Our plate reader shares one light beam among eight fibres. The beam comes down along a stepper motor's upright axis, and this arm has to send it back up, 15 mm off the axis, into whichever fibre is wanted. The fibres are 45° apart.

The arm carries two right-angle mirrors, each a 7 mm cube outside, one on the axis and one at 15 mm. A lens in a cell 7 mm square and 3 mm thick stands against the outer mirror, on its inner side. The mirrors' undersides are 25 mm above the deck.

The shaft is 5 mm thick with a flat, and ends 17.6 mm above the deck. The motor gives 0.36 Nm; each well has 0.31 s, moves included. Around the arm is a housing, 46 mm square inside and centred on the axis, with its ceiling at 33.5 mm. On the deck, four screw heads 5.5 mm wide and 3 mm high sit on a 31 mm square round the axis. Yearly quantity: 1,500.

Both mirrors must keep their spacing and face each other squarely, so they share one pocket. It is 22.1 mm long and 7.1 mm wide: the 15 mm spacing, one mirror's length and 0.1 mm of play. A mirror is bonded against each end. Reliefs in the pocket's corners let the square glass seat fully.

The arm is 14 mm wide and runs from 8 mm behind the axis to 21 mm in front. It sweeps a radius of 21.7 mm, inside the housing's 23 mm but over the screw heads, so its underside is 4 mm up, 1 mm above them. Its top, at 32 mm, is 1.5 mm under the ceiling.

An M3 set screw enters from the short end, through 5.5 mm of metal.

The block stays solid, at about 26 g. To turn 45° in 0.1 s takes 3.5 x 10^-6 kg m² x 314 rad/s² = 0.001 Nm, so lightening it would gain nothing.

It is milled from 6061-T6, pocket and reamed bore in one set-up, and anodised black.

The model, in build123d:

```python
"""Rotor."""

from build123d import *

SHAFT_BORE = 5.02
HUB_Z, GRUB_Z = 4, 11  # the arm's underside and its set screw, above the deck
ROTOR_R = 15
PRISM = 7
PRISM_Z = 25
SUB = Mode.SUBTRACT


def span(x0, x1, y0, y1, r=0, mode=Mode.ADD):
    """A rectangle between its sides, in the sketch at hand."""
    with Locations(((x0 + x1) / 2, (y0 + y1) / 2)):
        RectangleRounded(x1 - x0, y1 - y0, r, mode=mode) if r else Rectangle(x1 - x0, y1 - y0, mode=mode)


def seat(length, width, r):
    """A pocket for a square-cornered piece, with a relief for the cutter at each corner."""
    Rectangle(length, width)
    with GridLocations(length - 1.3 * r, width - 1.3 * r, 2, 2):
        Circle(r)


def bores(plane, places, d, depth):
    """Flat-bottomed holes into the face that looks along the plane's z."""
    with Locations(plane), Locations(*places):
        Cylinder(d / 2, depth, align=(Align.CENTER, Align.CENTER, Align.MAX), mode=SUB)


with BuildPart() as rotor:
    with BuildSketch(Plane.XY.offset(HUB_Z)):
        span(-8, ROTOR_R + 6, -7, 7, 2)
        Circle(SHAFT_BORE / 2, mode=SUB)
    extrude(amount=PRISM_Z + PRISM - HUB_Z)
    with BuildSketch(Plane.XY.offset(PRISM_Z)), Locations((ROTOR_R / 2, 0)):  # a mirror against each end, and the lens against the outer one
        seat(ROTOR_R + PRISM + 0.1, PRISM + 0.1, 1.7)
    extrude(amount=PRISM, mode=SUB)
    bores(Plane.ZY.offset(8), [(GRUB_Z, 0)], 3, 8)  # set screw

result = rotor.part
```
